- Closes a drive wheel's hub on the vehicle's side. It turns with the wheel, carries the main wheel bearing, and keeps mud out and grease in.
- Datum: the hull's side; distances run outward along the axle.
- Hub shell: aluminium, mouth at 30, bore 139, outside 162, six M5 threads on a 151 circle.
- Bearing 25 x 52 x 15, from 11 to 26. It must hold the wheel both ways along the axle.
- Shaft seal 35 x 47 x 7, from 2.5 to 9.5. The fixed sleeve it runs on has a flange 56 across and 2 thick against the hull.
- Motor rotor inside, turning the other way: 124 across from 33.5 outward, screw heads from 31.8, and a 51 mm hub from 29.5.
- Load on the bearing: up to 2.5 kN radial and 1.3 kN axial.
- 1,200 a year.

Seal, bearing and rotor follow one another within about 30 mm, so the cover is a stepped disc round them. It is turned from 6061 bar. Bearing seat and spigot are cut in one chucking, since any error between them would tilt the wheel on its two bearings.

The bearing's outer ring turns under load and would creep in a loose seat. The seat is therefore 51.96, tight by 0.04. A shoulder 1.5 mm thick holds the ring on one side and a circlip on the other, which fixes the wheel both ways.

The spigot is 138.96 in the shell's 139 bore. Its groove squeezes a 2.5 mm O-ring to 2.0.

Toward the hull, a 57 mm recess runs round the sleeve's 56 mm flange with 0.5 of gap. This labyrinth throws off the mud before it reaches the lip seal.

The inner wall lies at 30.5, which keeps 1.3 mm from the rotor's screw heads.

CAD program (CadQuery, mm):

```python
"""Hub cover. Closes the shell toward the hull. It carries the lip seal, and the main bearing between a shoulder and a circlip."""

import cadquery as cq

CLEAR = {3: 3.4, 4: 4.5, 5: 5.5, 6: 6.6, 8: 9}  # clearance holes, ISO 273 medium
BEAD_D = 152
BEARINGS = {"6205": (25, 33.6, 52, 15), "6202": (15, 21.4, 35, 11), "6804": (20, 23.8, 32, 7), "6807": (35, 38.5, 47, 7)}
SHELL_Z = 30
SHELL_BORE = 139
COLLAR_D = 162
HUB_SCREW_R = 75.5
HUB_SCREWS = 6
COVER_Z, COVER_BOSS_D, COVER_WALL_Z, COVER_BORE, SPIGOT_L = 1, 62, 26, 129, 8
HUB_RING = (135, 2.5)
GROOVE_W = 3.2
SEAL, SEAL_Z, SLINGER = (35, 47, 7), 2.5, (56, 2)  # DIN 3760 AS
INNER_BEARING_Z = 11
BORE_CLIP = (55, 2, 4.5)
SLIP = 0.04
SEATS = {size: BEARINGS[size][2] + fit for size, fit in {"6205": -0.04, "6202": -0.025, "6804": 0.03, "6807": 0.03}.items()}


def turned(points):
    """A round piece about Z, from the (diameter, z) points of half its section."""
    return cq.Workplane("XZ").polyline([(d / 2, z) for d, z in points]).close().revolve(360, (0, 0, 0), (0, 1, 0))


def ring(bore, outside, z0, z1):
    return cq.Workplane("XY", origin=(0, 0, z0)).circle(outside / 2).circle(bore / 2).extrude(z1 - z0)


INNER_BEARING_END = INNER_BEARING_Z + BEARINGS["6205"][3]
GROOVE_Z, COVER_FLOOR_Z, SEAL_END = SHELL_Z + 2.4, SHELL_Z + 0.5, SEAL_Z + SEAL[2]
COVER_OUTSIDE = [(COVER_BOSS_D - 1, COVER_Z), (COVER_BOSS_D, COVER_Z + 0.5), (COVER_BOSS_D, COVER_WALL_Z - 6), (COVER_BOSS_D + 12, COVER_WALL_Z), (COLLAR_D - 1, COVER_WALL_Z), (COLLAR_D, COVER_WALL_Z + 0.5)]
COVER_SPIGOT = [(SHELL_BORE - 1.2, SHELL_Z + SPIGOT_L), (SHELL_BORE - SLIP, SHELL_Z + SPIGOT_L - 1), (SHELL_BORE - SLIP, SHELL_Z), (COLLAR_D - 1, SHELL_Z), (COLLAR_D, SHELL_Z - 0.5)]
COVER_INSIDE = [(COVER_BORE, SHELL_Z + SPIGOT_L), (COVER_BORE, COVER_FLOOR_Z), (53, COVER_FLOOR_Z), (SEATS["6205"], COVER_FLOOR_Z - 0.5), (SEATS["6205"], INNER_BEARING_Z), (44, INNER_BEARING_Z)]
COVER_SEAL_SEAT = [(SLINGER[0] + 1, COVER_Z), (SLINGER[0] + 1, SEAL_Z), (SEAL[1] + 1, SEAL_Z), (SEAL[1], SEAL_Z + 0.8), (SEAL[1], SEAL_END), (44, SEAL_END)]
COVER_CLIP_GROOVE = (BORE_CLIP[0], INNER_BEARING_END, INNER_BEARING_END + BORE_CLIP[1] + 0.15)

cover = (
    turned([*COVER_OUTSIDE, *COVER_SPIGOT[::-1], *COVER_INSIDE, *COVER_SEAL_SEAT[::-1]])
    .cut(ring(HUB_RING[0], BEAD_D, GROOVE_Z, GROOVE_Z + GROOVE_W))
    .cut(ring(SEAL[1], *COVER_CLIP_GROOVE))
    .copyWorkplane(cq.Workplane("XY", origin=(0, 0, SHELL_Z)))
    .polarArray(HUB_SCREW_R, 180 / HUB_SCREWS, 360, HUB_SCREWS)
    .hole(CLEAR[5])
)

result = cover
```
